One washer has to serve two places in a robot's lift drive, both under M8 cap screws with 13 mm heads, tightened to about 15 kN. In the first it holds an aluminium pulley on a 22 mm shaft: the pulley's hub is 36 mm across and ends 1 mm past the shaft, and its keyway reaches 13.8 mm from the axis. In the second it draws a stud into a 14 mm aluminium plate, from behind. The stud's hole is 16 mm wide with a 0.5 mm chamfer, and a gearbox stands 22.8 mm from its axis. A robot uses one in the first place and two in the second, so 600 are needed a year.

Neither screw head can bear directly, since 13 mm falls into both the 22 mm bore and the 16 mm hole. A standard M8 washer is too small and thin to bridge them, so this one is turned from free-cutting steel bar.

The diameter is 28 mm. On the pulley it reaches 14 mm from the axis and so just covers the keyway. On the plate it leaves almost 9 mm to the gearbox. There it bears on a ring from 17 to 28 mm, 389 mm², and 15 kN makes 39 MPa. The pulley's ring, from 22 to 28 mm less the keyway, is about 220 mm² and sees 68 MPa. The aluminium stands both.

It is 5 mm thick. Shear round the screw's head is 15,000 / (π x 13 x 5) = 73 MPa. But it also bends over the pulley's 22 mm bore, and there 3 mm is too thin. The head's edge presses 4.5 mm inside the bore's, which makes 15,000 x 4.5 / 2π = 10,700 N mm per radian; a 3 mm section, 9.5 mm from hole to rim, has 9.5 x 3² / 4 = 21.4 mm³ even when it yields right through. That takes 500 MPa, and this steel yields at about 375 MPa, so a 3 mm washer dishes for good and the screw loses its grip. At 5 mm the section has 9.5 x 5² / 4 = 59.4 mm³, which brings the stress down to 180 MPa and leaves the M8 x 16 screws at least 10 mm of thread. It is still to be tested at 15 kN. The hole is 9 mm, the normal clearance for M8.

One size for both places means one setting on the lathe and no mix-up at assembly. Tumbling takes off the burrs, and blackening keeps off rust.

The part in FreeCAD (millimetres):

```python
"""Lift washer."""

import FreeCAD as App
import Part
from FreeCAD import Vector

CLEARANCE = {3: 3.4, 4: 4.5, 5: 5.5, 6: 6.6, 8: 9, 10: 11}  # ISO 273 medium
REDUCER_90 = dict(end_screw=8, washer=(28, 5))


def ring(d, bore, length):
    outer = Part.makeCylinder(d / 2, length)
    return outer.cut(Part.makeCylinder(bore / 2, length + 2, Vector(0, 0, -1)))


gear = REDUCER_90

result = ring(gear["washer"][0], CLEARANCE[gear["end_screw"]], gear["washer"][1])
Part.show(result)
```
